- Holds a hose-guide tube above a flat bar on a robot's forearm.
- Datum: top of the bar, on its centre line.
- Bar: 40 mm wide, 12 thick, with a 9 mm hole under each clamp.
- Tube: 42.4 mm outside, parallel to the bar, its axis 48 mm up. It slides in endwise and must be held against sliding, yet come free for hose changes.
- A spring in the tube pulls along it with up to 84 N; the arm moves fast, so weight counts.
- Metal dust, no heat.
- Three on each arm, 72 a year.

The pull is small: 84 N at 48 mm gives 4 N m at the foot, even if one clamp takes it all. So a single screw from below is enough. An M8 thread, 15 mm deep, stops short of the tube's bore.

The clamp is a slice of 6061 flat bar, 20 mm thick, milled round in one outline. A ring with 8 mm of wall surrounds the tube and narrows to a foot as wide as the bar. The bore is 42.5 mm, so the tube slides through without rattling much.

An M5 thread at the top reaches into the bore. A set screw or a hand knob there grips the tube, and slackening it frees the tube. Aluminium stays bare, and keeps the weight off the forearm.

The model, in OpenSCAD:

```openscad
// Guide clamp.

$fn = 96;

GUIDE_TUBE = [42.4, 2.6];
GUIDE_RISE = 48;
M8_PITCH = 1.25;
M8_TAP_DRILL = 6.8;

HOSE_EYE_R = GUIDE_TUBE[0] / 2 + 8;
HOSE_EYE_T = 20;

eps = 0.01;

// Plain hole, from the origin along -z.
module drill(d, depth, above = eps) {
    translate([0, 0, -depth])
        cylinder(d = d, h = depth + above);
}

// Blind thread; the tap drill goes three pitches deeper and ends in its point.
module tap(m, pitch, tap_drill, depth, above = eps) {
    r = tap_drill / 2;
    end = depth + 3 * pitch;
    rotate_extrude()
        polygon([
            [0, above], [m / 2, above], [m / 2, -depth],
            [r, -depth], [r, -end], [0, -end - 0.6 * r]
        ]);
}

module hose_eye(rise, r) {
    hull() {
        translate([0, rise]) circle(r, $fn = 192);
        for (x = [-14, 14])
            translate([x, 6]) circle(6);
    }
}

module guide_clamp() {
    difference() {
        linear_extrude(HOSE_EYE_T, center = true)
            hose_eye(GUIDE_RISE, HOSE_EYE_R);
        translate([0, GUIDE_RISE, HOSE_EYE_T / 2])
            drill(GUIDE_TUBE[0] + 0.1, HOSE_EYE_T + eps, $fn = 192);
        translate([0, GUIDE_RISE + HOSE_EYE_R, 0])
            rotate([-90, 0, 0])
                drill(5, HOSE_EYE_R);
        rotate([90, 0, 0])
            tap(8, M8_PITCH, M8_TAP_DRILL, 15);
    }
}

guide_clamp();
```
